Toast carriages slide on upright rods, two to a carriage and four to a toaster: 60,000 a year. Please design the rod.

Take z = 0 as the deck's top. A steel flange 1 mm thick lies on the deck with a 5.25 mm hole; the deck below has a 9.5 mm hole. The upper flange lies at z = 161.5 to 162.5 with a 4.25 mm hole. The shell's roof is at z = 166.9. The rod goes in from below and must be removable.

Plastic bushes with a 5.2 mm bore run on it. An M4 washer (9 x 4.3 x 0.8), pressed down by a light spring, has to come to rest with its underside at z = 114.2. It must be free to rise 25 mm from there when the carriage is lifted by hand.

When someone leans on the lever, a bush pushes sideways with 70 N at z = 66. Warm, dry, with crumbs; no oil.

The washer's seat decides the form: 5 mm for the bushes, then a cone down to a 4 mm neck. The 4.3 mm washer settles on the cone at z = 114.2 and slides freely above it. The neck also fits the smaller upper hole.

The 70 N push bends the rod by 2,730 N·mm, or 222 MPa at 5 mm; the start of the neck sees about 216 MPa. Hard-drawn 304 wire takes that and does not rust without oil. The neck is extruded and the head upset, with no turning, which suits 60,000 a year. Polishing helps the dry bushes.

The 8 x 1.5 mm head sits in the deck's hole under the flange. A rolled groove above the upper flange takes an E-ring, DIN 6799 size 3.2, so the rod comes out again. It has 0.6 mm of end play. While the carriage is lifted by hand, its upper bush runs loosely on the neck.

The model, in CadQuery:

```python
"""Guide rod. z = 0 is the head's upper face, 0.6 mm below the deck's top; BASE_TOP (the deck's top), CAGE_TOP, EAR_HIGH and REST_Z are heights above the table."""

import cadquery as cq

FOOT_H = 15
DECK_T = 1.5
PLATE_T = 0.8
SPACER_L = 15
PLATE_TOP = FOOT_H + PLATE_T
DECK_Z = PLATE_TOP + SPACER_L
BASE_TOP = DECK_Z + DECK_T
CAGE_TOP = 194.8
WEB_T = 2.5
ROD_D = 5
BUSH_FLANGE = 1
EAR_HIGH = 143
ROD_Z, ROD_HEAD, ROD_HEAD_H, NECK_D, NECK_CONE = BASE_TOP - 0.6, 8, 1.5, 4, 0.8
RING_T = 0.6
GROOVE_D = 3.2
ROD_TIP = 2.2
WASHER_BORE = 4.3
REST_Z = EAR_HIGH + WEB_T + BUSH_FLANGE  # the upper bushes come to rest under the washers, which the buffer springs press on the rods' shoulders
ROD_GROOVE = CAGE_TOP + RING_T - ROD_Z


def rod_profile():
    """(r, z) from the head's face up. The rest washer sits on the cone, and slides on the neck."""
    r, neck, top = ROD_D / 2, NECK_D / 2, ROD_GROOVE + ROD_TIP
    cone = REST_Z - ROD_Z - NECK_CONE * (ROD_D - WASHER_BORE) / (ROD_D - NECK_D)
    return [(r, 0), (r, cone), (neck, cone + NECK_CONE), (neck, top - 0.5), (neck - 0.5, top), (0, top)]


groove = (
    cq.Workplane("XY", origin=(0, 0, ROD_GROOVE))
    .circle(ROD_D)
    .circle(GROOVE_D / 2)
    .extrude(-(RING_T + 0.05))
)
head = cq.Workplane("XY").circle(ROD_HEAD / 2).extrude(-ROD_HEAD_H)

rod = (
    cq.Workplane("XZ")
    .polyline([(0, 0), *rod_profile()])
    .close()
    .revolve(360, (0, 0, 0), (0, 1, 0))
    .cut(groove)
    .union(head)
)

result = rod
```
